- The one and only earth of a transformer's wound steel core: it joins the core's outer turn to the rear clamp.
- Datum: x from the core's side face, outward; y from the rear clamp's inner face, toward the front; height from the core's underside.
- Core: its side face starts at y = 3 and is flat from height 41 upward; below that it curves away.
- Two steel bands, 19 wide, are drawn tight round the core over the side face, centred on y = 50 and y = 106.
- Clamp: a 9 mm hole for M8 at x = 24.5, height 45.
- It carries no load current. Contact must last under vibration and a varnish bake.
- 400 a year.

The bands are already there and already tight, so they can make the contact. A strip laid under them needs no hole or weld in the core's outer turn. But electrical steel has an insulating coating: rub it off the outer turn's face where the bands will press the strip, before the strip is laid and the bands are drawn.

It is copper, 18 x 1, laser cut, bent once and tumbled. At 1 thick it follows the core's face, and the bands pass over it with only a small step. The long leg is 120, which takes it under both bands: the far one ends at 115.5.

Its lower edge must stay on the flat, at height 41 or more, so the strip's middle is at 50. The clamp's hole is at 45. Drilled straight through the strip, it would lie 4 from the edge with a radius of 4.5 and break out. So an 18 square eye, dropped by 5, is joined to the short leg's end, with the 9 hole in its middle. Together they are 23 high, with 4.5 of copper beside and below the hole and 9.5 above it.

CAD program (FreeCAD, mm):

```python
"""Core earth strap. The core's one earth: pressed to its outer turn by the bands and bolted to the rear clamp.
Origin: the middle of its heel, at the brief's x = 0, y = 0 and height 50. Here y points to the rear, against the brief's."""

import math

import FreeCAD as App
import Part
from FreeCAD import Vector

CLEAR_M8 = 9
BUILD = 35
COIL_PITCH = 188
OUTER_WINDOW_R = 6
LOOP_PLAY = 1
CORE_W = 2 * COIL_PITCH + 2 * BUILD + LOOP_PLAY
CORE_R = OUTER_WINDOW_R + BUILD
BOND_X, BOND_H = 248, 45  # earth bolts in the rear clamp's ends
CORE_STRAP_W, CORE_STRAP_T, CORE_STRAP_L = 18, 1, 120
CORE_STRAP_H = CORE_R + CORE_STRAP_W / 2  # it lies on the flat above the core's lower corner


def bent(length, height, t, z):
    """The section of a sheet t thick, bent at the origin to run along +x and -y; the inner radius is t."""
    bend = 2 * t  # outer radius, and the bend centre's distance from both outer faces

    def on_bend(radius):
        reach = radius * math.sqrt(0.5)
        return Vector(bend - reach, reach - bend, z)

    outer_top, outer_side = Vector(bend, 0, z), Vector(0, -bend, z)
    inner_top, inner_side = Vector(bend, -t, z), Vector(t, -bend, z)
    top_end, top_end_inner = Vector(length, 0, z), Vector(length, -t, z)
    foot, foot_inner = Vector(0, -height, z), Vector(t, -height, z)
    edges = [
        Part.LineSegment(top_end, outer_top).toShape(),
        Part.Arc(outer_top, on_bend(bend), outer_side).toShape(),
        Part.LineSegment(outer_side, foot).toShape(),
        Part.LineSegment(foot, foot_inner).toShape(),
        Part.LineSegment(foot_inner, inner_side).toShape(),
        Part.Arc(inner_side, on_bend(t), inner_top).toShape(),
        Part.LineSegment(inner_top, top_end_inner).toShape(),
        Part.LineSegment(top_end_inner, top_end).toShape(),
    ]
    return Part.Face(Part.Wire(edges))


middle = CORE_STRAP_T / 2
eye = Vector(BOND_X - CORE_W / 2, -middle, BOND_H - CORE_STRAP_H)

section = bent(eye.x + CORE_STRAP_W / 2, CORE_STRAP_L, CORE_STRAP_T, -CORE_STRAP_W / 2)
strap = section.extrude(Vector(0, 0, CORE_STRAP_W))
lug = Part.makeBox(CORE_STRAP_W, CORE_STRAP_T, CORE_STRAP_W, eye - Vector(CORE_STRAP_W / 2, middle, CORE_STRAP_W / 2))
hole = Part.makeCylinder(CLEAR_M8 / 2, 2 * CORE_STRAP_T, eye - Vector(0, CORE_STRAP_T, 0), Vector(0, 1, 0))

result = strap.fuse(lug).removeSplitter().cut(hole)
Part.show(result)
```
